When a robot finger's knuckle curls, its middle joint must curl with it. A link between two 2 mm pins does this. One pin is fixed in the hand, the other in the finger's middle bone.

With the finger open, x along it and z to its back, from the knuckle pivot, in mm:
- hand pin at (-3.2, -3.8)
- middle bone's pin at (37.9, 3.7)
- knuckle pin, 2.5 mm thick, at (0, 0), right across the finger
- middle joint's pin, 2 mm thick, at (41, 0), also right across

The link works in a lane 2.1 mm wide and must miss both of those pins through the whole 75° of curl. When the finger grips, the link is pushed, not pulled, with up to about 210 N. It turns on its pins at every grasp. We need 150 a year.

A pushed link can buckle, so stiffness counts before strength. I use 1.5 mm 304 sheet, which leaves 0.6 mm of play in the lane. The strip is 2.6 mm wide and 41.8 mm between holes. Sideways, Euler's formula gives π² × 193 000 × 0.73 / 41.8² = 800 N. But that is 205 MPa, about the 210 MPa at which soft 304 yields, so the strip buckles sooner. Johnson's formula gives 210 × (1 − 210 / (4 × 205)) = 156 MPa, or 610 N, nearly three times the load. The direct stress is 210 / 3.9 = 54 MPa.

The width comes from the knuckle pin. With the finger open, the link's centreline passes 3.2 mm from the pivot, so 1.9 mm is left beside the pin. Half of 2.6 mm fits with 0.6 mm to spare. The eyes need 4.4 mm to keep metal round the holes, and a strip of that full width would hit the pin. So only the ends are round and wide.

The outline is cut by laser. The eyes are then drilled and reamed to 2.05 mm in a jig, which sets their distance and gives the pins a smooth bore.

The model, in build123d:

```python
"""Long first link. The origin is the middle of the hand pin's hole, not the knuckle pivot; x runs to the other hole, z along the pins."""

import math
from build123d import *

Z = Vector(0, 0, 1)


def frame(origin, z_dir, x_dir=None):
    return Location(Plane(origin, x_dir=x_dir, z_dir=z_dir))


PITCH = {2: 0.4, 2.5: 0.45, 3: 0.5, 4: 0.7, 5: 0.8}
POINT = 0.3  # a drill's point, in diameters


def polar(r, angle):
    return r * math.cos(math.radians(angle)), r * math.sin(math.radians(angle))


def plain(spots, along, d, depth, **more):
    return [dict(at=tuple(p), along=tuple(along), d=d, depth=depth, **more) for p in spots]


def reamed(spots, along, d, depth, blind=False):
    return plain(spots, along, d, depth, ream=True, blind=blind)


def bit(h):
    """The room that one hole takes, from its mouth along +z."""
    r, depth, lip = h["d"] / 2, h["depth"], h.get("sink", 0) / 2
    points = [(0, 0), (lip, 0), (r, lip - r)] if lip else [(0, 0), (r, 0)]
    points.append((r, depth))
    if h.get("blind"):
        core = r - PITCH[h["d"]] / 2 if h.get("tap") else r - 0.05
        depth += 2 * PITCH[h["d"]] if h.get("tap") else 1
        points += [(core, h["depth"]), (core, depth)]
        depth += 2 * core * POINT
    return Solid.revolve(Face(Wire.make_polygon([(a, 0, b) for a, b in [*points, (0, depth)]])), 360, Axis.Z)


def drill(holes):
    add([frame(h["at"], h["along"]) * bit(h) for h in holes], mode=Mode.SUBTRACT)


PIN = 2
LINK_T = 1.5
LINK_EYE = 2.2
LINK_HALF = 1.3
ANCHOR_R = (5, 4.2)
DRIVEN_R = (4.8, 4.2)
PALM_SIDE, BACK_SIDE = 230, 130  # where a link's two pins stand in the open hand
REST = (12, 5)  # curl of the two outer joints in the open hand
LONG_FINGER = (41, 34)


def link_pins(stage, length):
    """A link's anchor on the segment before, its driven pin on the one after, and its length."""
    anchor, driven = polar(ANCHOR_R[stage], PALM_SIDE), polar(DRIVEN_R[stage], BACK_SIDE)
    span = round(math.dist(anchor, (length + driven[0], driven[1])), 1)
    return polar(ANCHOR_R[stage], PALM_SIDE - (0, REST[0])[stage]), polar(DRIVEN_R[stage], BACK_SIDE + REST[stage]), span


PLAY = 0.05
RUNS = PIN + PLAY


def link_holes(span):
    return reamed([(x, 0, LINK_T / 2) for x in (0, span)], -Z, RUNS, LINK_T)


stage = 0
length = LONG_FINGER[0]

span = link_pins(stage, length)[2]
with BuildPart() as piece:
    with BuildSketch():
        Rectangle(span, 2 * LINK_HALF, align=(Align.MIN, Align.CENTER))
        with Locations((0, 0), (span, 0)):
            Circle(LINK_EYE)
    extrude(amount=LINK_T / 2, both=True)
    drill(link_holes(span))

result = piece.part
```
